- Covers the infrared receiver in a toy robot's chest. It lets a 38 kHz remote signal in from the front and hides the electronics.
- Datum: the inside face of the chest wall, on the window's axis.
- Wall: 1.0 mm thick here, with a 5.2 mm hole. The flat round the hole inside is 9.4 mm across.
- A trim ring, 5.2 mm inside, sits on the wall's outer face and ends 2.8 mm in front of the datum. The window should end level with it.
- The circuit board's face is 5.2 mm behind the datum. Keep the 4 mm next to it free for the receiver.
- A child pressing on it must not push it in, or pull it out through the front.
- Dry indoor use; 200,000 a year.

Polycarbonate can be tinted so dark that the board disappears while infrared still passes, and it is tough under a finger. I mould it as a hollow plug 5.0 mm across, which leaves 0.1 mm all round in hole and ring.

A 7 mm flange, 1.0 thick, lies against the inside of the wall. It is wider than the hole, so the window can't come out forward, and cement on that face resists a push from the front. The flange leaves 4.2 mm to the board for the receiver.

The front is a low dome with 0.4 mm of rise that ends 2.8 mm ahead of the wall's inner face, level with the ring. It is cored from behind to walls of about 1 mm, since a solid plug would sink in the middle. The gate is on the flange's rim, out of sight.

CAD program (build123d, mm):

```python
"""Receiver window. Z = 0 is the flange's back, 1.0 mm behind the brief's datum, and Z runs forward through the wall."""

from build123d import *

THIN = 1.0  # inner walls and small pieces
RING_GAP = 0.2
WINDOW_D = 5.2
SMALL_FRONT = -17
SMALL_SEAT, WINDOW_FLANGE_D = -15.2, 7
WINDOW_RISE = 0.4
d = WINDOW_D - RING_GAP
flange_d = WINDOW_FLANGE_D
height = SMALL_SEAT + 2 * THIN - SMALL_FRONT
rise = WINDOW_RISE

r, inner = d / 2, d / 2 - THIN - 0.05
with BuildPart() as lens:
    with BuildSketch(Plane.XZ):
        with BuildLine():
            Polyline((inner, height - THIN - rise * (inner / r) ** 2), (inner + 0.05, 0), (flange_d / 2, 0), (flange_d / 2, THIN), (r, THIN), (r, height - rise))
            TangentArc((0, height), (r, height - rise), tangent=(1, 0))
            Line((0, height), (0, height - THIN))
            TangentArc((0, height - THIN), (inner, height - THIN - rise * (inner / r) ** 2), tangent=(1, 0))
        make_face()
    revolve(axis=Axis.Z)

result = lens.part
```
